This part carries everything on a 34 g indoor racing quadcopter. Datum: centre of its top face, x to the left, y to the rear.

- Four motors stand on top, 33 mm out on the diagonals. Each has three M1.4 screws from below on a 6.6 mm circle, one pointing outward, and feet reaching 4.7 mm from its axis.
- Under each motor a 2.6 mm flange, a retainer and the shaft end reach 1.45 mm below the seat. The last two must turn freely, and none may stick out underneath.
- Four M2 screws from below hold the electronics, 11.3 mm out on the x and y axes.
- A cell hangs underneath in a 1.5 mm thick rubber band, which loops over the part at its left and right sides.
- 20 N up or down at the part's outer end, beyond any motor, must leave no bend.
- 2,000 a year. We can't cut fibre laminates.

The knock at the outer ends sets material and thickness. I use 1.5 mm aluminium 7075-T6, drilled and routed from sheet, so the outline needs no tool.

The plan is an X. Its arms taper from 7 to 5.6 mm, then widen to round pads of 4.8 mm radius that just cover the motor feet. Each arm has a 2.2 mm hole 15.3 mm out, and that is the weakest section: 20 N × 22.5 mm on 3.94 mm of width gives 305 MPa, about 60% of the yield stress. At 1 mm thick it would be 685 MPa and bend.

A 3 mm hole under each motor clears the flange, and the plate is just thick enough to hide the shaft end. Small lobes between the arms leave 1 mm of metal round the M2 holes. The left and right lobes run on into T hooks, whose 2 mm long necks take the 1.5 mm band. Rounded inner corners suit the router and ease the stress at the arm roots.

CAD program (build123d, mm):

```python
"""Frame."""

import math
from build123d import *

WHEELBASE = 66
MOTOR_R = WHEELBASE / 2
PLATE_T = 1.5
PAD_R = 4.8
ARM_ROOT_W, ARM_W, ARM_NECK = 7, 5.6, 25
PAD_BLEND, ROOT_BLEND = 8, 1.8
ARM_HOLE_D, ARM_HOLE_R = 2.2, 15.3
LOBE_R = 2.1
HOOK_X, HOOK_T, HOOK_W, HOOK_NECK, HOOK_BLEND = 16.5, 1.4, 4.8, 2.2, 0.8
CLIP_HOLE_D = 3  # clears the shaft's retainer
STACK_PITCH, STACK_TURN = 16, 45
STACK_R = STACK_PITCH / math.sqrt(2)
M2_CLEAR = 2.2
M14_CLEAR = 1.6
FOOT_PCD = 6.6

with BuildPart() as frame:
    with BuildSketch() as plan:
        with PolarLocations(0, 4, STACK_TURN):
            Polygon((0, -ARM_ROOT_W / 2), (ARM_NECK, -ARM_W / 2), (MOTOR_R, -PAD_R), (MOTOR_R, PAD_R), (ARM_NECK, ARM_W / 2), (0, ARM_ROOT_W / 2), align=None)
        with PolarLocations(MOTOR_R, 4, STACK_TURN):
            Circle(PAD_R)
        for turn in (0, 90):
            SlotCenterToCenter(2 * STACK_R, 2 * LOBE_R, rotation=turn)
        reach = lambda v: math.hypot(v.X, v.Y)
        fillet([v for v in plan.vertices() if abs(reach(v) - ARM_NECK) < 1], PAD_BLEND)
        fillet([v for v in plan.vertices() if reach(v) < STACK_R - 1], ROOT_BLEND)
        # T hooks for the battery band
        Rectangle(2 * (HOOK_X - HOOK_T / 2), HOOK_NECK)
        with GridLocations(2 * HOOK_X - HOOK_T, 0, 2, 1):
            RectangleRounded(HOOK_T, HOOK_W, 0.4)
        fillet([v for v in plan.vertices() if abs(abs(v.Y) - HOOK_NECK / 2) < 0.01], HOOK_BLEND)
    extrude(amount=-PLATE_T)
    with PolarLocations(STACK_R, 4):
        Hole(M2_CLEAR / 2)
    with PolarLocations(ARM_HOLE_R, 4, STACK_TURN):
        Hole(ARM_HOLE_D / 2)
    with PolarLocations(MOTOR_R, 4, STACK_TURN):
        Hole(CLIP_HOLE_D / 2)
        with PolarLocations(FOOT_PCD / 2, 3):
            Hole(M14_CLEAR / 2)

result = frame.part
```
